A toy robot's head sends infrared light forward and looks for its reflection, and stray light from the two lamps must not reach the receiver inside the head. From the middle of the circuit board's front face, the lamps sit 21.5 mm to the left and right, and the receiver 4.4 mm up, needing a clear view of 8 x 5.5 mm. A visor covers all this: its inside is 19.4 mm high at the board and 19.1 mm at the front, its front wall stands 13.7 mm off the board as far as 6 mm from the middle and slopes back to 12.7 mm at 12 mm, and its screw posts, 4.2 mm thick, meet the board 16 mm to each side. The part should need no fastening of its own; 100,000 a year.

Light can reach the receiver along the board or by bouncing off the inside of the visor, so the shield has to close both ways. I mould it in ABS coloured with carbon black, which is cheap and stops infrared too; some black dyes let it through.

Two partitions, 1.4 mm thick, stand 12 mm from the middle, between lamps and receiver. Round the receiver rises a tube with 1.2 mm walls, open 8.8 x 6.2 mm at the front. Partitions and tube follow the inside of the visor's front and end 0.05 mm from its wall, so hardly any light passes over them. Above and below each partition 0.35 mm stays open to the visor; what slips through there still meets the tube.

A 1.2 mm base plate, 32 x 18.8 mm, joins them and lies on the board. Its ends fork round the visor's screw posts, which place it sideways. Board and visor trap it from both sides, so it needs no screw.

Everything stands up from the base and drafts forward. The mould parts at the underside and needs no slides.

The part in FreeCAD (millimetres):

```python
"""Light shield. Two opaque partitions and a tube from the board up to the visor keep the lamps' stray light from the receiver.
x is to the robot's left, y up, z forward; the middle of the board's front face is at (0, 0, 12)."""

import math
import FreeCAD as App
import Part
from FreeCAD import Vector

DRAFT = 0.6
BOSS_D = 4
EYE_W = 54
EYE_H = 22
EYE_SEAM = 12
EYE_SIDE = 23.5
EYE_FRONT = 27
EYE_TUBE_X = 16
RECEIVER_AT = (0, 4.4)
RECEIVER_TUBE = (8.8, 6.2)
SHIELD_WALL, SHIELD_INSET, PARTITION_X = 1.2, 1.6, 12


def plate(length, width, radius=0.0, at=(0, 0), z=0.0):
    """The outline of a rectangle with round corners, centred on at."""
    x0, x1 = at[0] - length / 2, at[0] + length / 2
    y0, y1 = at[1] - width / 2, at[1] + width / 2
    if not radius:
        return Part.makePolygon([Vector(x0, y0, z), Vector(x1, y0, z), Vector(x1, y1, z), Vector(x0, y1, z), Vector(x0, y0, z)])
    r, up = radius, Vector(0, 0, 1)
    return Part.Wire([
        Part.makeLine(Vector(x0 + r, y0, z), Vector(x1 - r, y0, z)),
        Part.makeCircle(r, Vector(x1 - r, y0 + r, z), up, 270, 360),
        Part.makeLine(Vector(x1, y0 + r, z), Vector(x1, y1 - r, z)),
        Part.makeCircle(r, Vector(x1 - r, y1 - r, z), up, 0, 90),
        Part.makeLine(Vector(x1 - r, y1, z), Vector(x0 + r, y1, z)),
        Part.makeCircle(r, Vector(x0 + r, y1 - r, z), up, 90, 180),
        Part.makeLine(Vector(x0, y1 - r, z), Vector(x0, y0 + r, z)),
        Part.makeCircle(r, Vector(x0 + r, y0 + r, z), up, 180, 270),
    ])


def prism(length, width, radius, at, start, end):
    """A block from the height start, where it has its size, to end, narrowing by the draft."""
    inset = abs(end - start) * math.tan(math.radians(DRAFT))
    end_radius = radius - inset if radius else 0.0
    return Part.makeLoft([
        plate(length, width, radius, at, start),
        plate(length - 2 * inset, width - 2 * inset, end_radius, at, end),
    ], True, True)


EYE_SCREWS = [(-EYE_TUBE_X, 0), (EYE_TUBE_X, 0)]


def visor(wall):
    """The room below the visor's front, which has a shallow V."""
    front = [(-EYE_W / 2 - 1, EYE_SIDE - wall), (-6, EYE_FRONT - wall), (6, EYE_FRONT - wall), (EYE_W / 2 + 1, EYE_SIDE - wall)]
    points = [Vector(x, -EYE_H, z) for x, z in [*front, (EYE_W / 2 + 1, 0), (-EYE_W / 2 - 1, 0)]]
    return Part.Face(Part.makePolygon(points + points[:1])).extrude(Vector(0, 2 * EYE_H, 0))


height = EYE_H - 2 * SHIELD_INSET
shield = Part.Face(plate(2 * EYE_TUBE_X, height, 1, z=EYE_SEAM)).extrude(Vector(0, 0, SHIELD_WALL))
walls = [prism(SHIELD_WALL + 0.2, height - 0.1, 0, (side * PARTITION_X, 0), EYE_SEAM, EYE_FRONT) for side in (1, -1)]
walls.append(prism(*(size + 2 * SHIELD_WALL for size in RECEIVER_TUBE), 1.5, RECEIVER_AT, EYE_SEAM, EYE_FRONT))
shield = shield.multiFuse(walls).removeSplitter()
shield = shield.common(visor(1.35))
shield = shield.cut(prism(*RECEIVER_TUBE, 0.5, RECEIVER_AT, EYE_FRONT - 1, EYE_SEAM))
for x, y in EYE_SCREWS:  # its ends fork round the visor's bosses
    shield = shield.cut(Part.makeCylinder((BOSS_D + 0.35) / 2, EYE_FRONT - EYE_SEAM, Vector(x, y, EYE_SEAM)))

result = shield.removeSplitter()
Part.show(result)
```
